Job: carry a child's twist from a knob into a clockwork, and keep the knob from being pulled off.

All distances run along the shaft from the drive gear's inner face, in mm.
- Toward the knob: the gear's bore, 2.08, from 0 to 3.1; a case bearing, 2.08, from 3.2 to 4.7; the knob, pressed on from 21.1 to 26.4, bore 1.72. The shaft enters gear and bearing with that end first.
- Toward the spring: a nylon ratchet hub with room for something 3.6 across up to 0.7, a press bore of 1.92 from there to 3.0, then 1.84 to 5.3; last a case bearing, 1.88, from 5.4 to 6.3. This end is backed from outside while the knob goes on.

Loads: 60 N mm of twist, and 70 N of pull at the knob, to be passed to the drive gear's face. It is handled daily and must not rust. 300,000 a year.

At this volume a headed wire beats turning, as hardly any steel is wasted. C10C wire of 2 mm is cut, and two blows reduce the ends and upset a shoulder. Nickel plating keeps off rust.

The shoulder, 3.4 mm across and 0.7 thick, does two jobs. It passes the 70 N pull to the gear, with a shear of 70 / (π × 2 × 0.7) = 16 MPa, and it stops the ratchet hub when this is pressed on.

Both ends are 1.8 mm. At the knob's end that lets the knob's knurl, 1.9 mm over its crests, pass the 2.08 mm bearings. At the spring's end it forms the journal. The ratchet hub's seat has a knurl too: nylon relaxes, and a smooth press fit may then slip under 60 N mm. This knurl is 2.1 mm over its crests and lies on the 2 mm shank, from 1 to 2.7 mm on the spring's side. It has no bearing to pass. Its 24 ridges reach 0.09 mm into the nylon and press on it with 60 / (1 × 24 × 0.09 × 1.7) = 16 MPa, which it bears. Both knurls are rolled before plating. A twist of 60 N mm gives 62 MPa in the 1.7 mm that the knob's knurl leaves between its grooves, which is little for steel.

The shaft is 33.1 mm long. It ends 0.4 mm outside the last bearing, where an anvil can back it. Chamfers of 0.3 mm lead both ends in.

The part in CadQuery (millimetres):

```python
"""Winding shaft. Its axis is z, which rises toward the spring; the drive gear's inner face, the brief's datum, lies at z = -0.8."""

import math

import cadquery as cq

LEAD_IN = 0.3
SHAFT_D = 2
KNOB_L = 6.5
KNOB_END = -29.5
COLLAR_L = 1.1
SHAFT_START, SHAFT_END, END_D, STEP_L = -27.2, 5.9, 1.8, 0.2  # the knob's end is reduced so that its knurl passes the bearings, the spring's end to form the journal
KNOB_MOUTH = KNOB_END + KNOB_L + COLLAR_L
CASE_W = 11
LID = 0.9
PLATE = 0.8
SPRING_ROOM = 3.2
SIDE = CASE_W / 2
SPRING_FLOOR = SIDE - LID
SPRING_RIM = SPRING_FLOOR - SPRING_ROOM
GEAR_RIM = SPRING_RIM - PLATE
END_PLAY = 0.1
HIGH = GEAR_RIM - END_PLAY
TIER_3 = (-1.6, HIGH)
WEB = 0.8
STOP_D, STOP_Z, STOP_L = 3.4, TIER_3[0] + WEB, 0.7
SEAT_END = SPRING_RIM + 0.8  # where the ratchet hub's press seat ends
KNURL_RISE, KNURL_RIDGES = 0.05, 24  # the crests stand this much above the plain surface, and the grooves lie as far below it
# Each knurl's plain diameter, start and end: the knob's, then the ratchet hub's
KNURLS = [(END_D, SHAFT_START + 2 * LEAD_IN, KNOB_MOUTH - 2 * LEAD_IN), (SHAFT_D, STOP_Z + STOP_L + LEAD_IN, SEAT_END - LEAD_IN)]


def shaft_profile():
    """The winding shaft's radii and heights, from the knob's end over the shoulder to the journal in the spring case."""
    end, shank = END_D / 2, SHAFT_D / 2
    knob_side = [(0, SHAFT_START), (end - LEAD_IN, SHAFT_START), (end, SHAFT_START + LEAD_IN), (end, KNOB_MOUTH - STEP_L), (shank, KNOB_MOUTH)]
    spring_side = [(shank, SEAT_END - STEP_L), (end, SEAT_END), (end, SHAFT_END - LEAD_IN), (end - LEAD_IN, SHAFT_END), (0, SHAFT_END)]
    shoulder = [(shank, STOP_Z), (STOP_D / 2, STOP_Z), (STOP_D / 2, STOP_Z + STOP_L), (shank, STOP_Z + STOP_L)]
    return knob_side + shoulder + spring_side


def knurl_section(d):
    """The corners of a knurl's ridged section, crests and grooves in turn."""
    points = []
    for k in range(2 * KNURL_RIDGES):
        r, angle = d / 2 + KNURL_RISE * (-1) ** k, math.pi * k / KNURL_RIDGES
        points.append((r * math.cos(angle), r * math.sin(angle)))
    return points


shaft = cq.Workplane("XZ").polyline(shaft_profile()).close().revolve(360, (0, 0, 0), (0, 1, 0))
# Straight knurls: a band is cut to below the grooves, then filled with the ridged section
for d, start, end in KNURLS:
    plane = cq.Workplane("XY", origin=(0, 0, start))
    band = plane.circle(d / 2 + KNURL_RISE).circle(d / 2 - 2 * KNURL_RISE).extrude(end - start)
    ridges = plane.polyline(knurl_section(d)).close().extrude(end - start)
    shaft = shaft.cut(band).union(ridges)

result = shaft
```
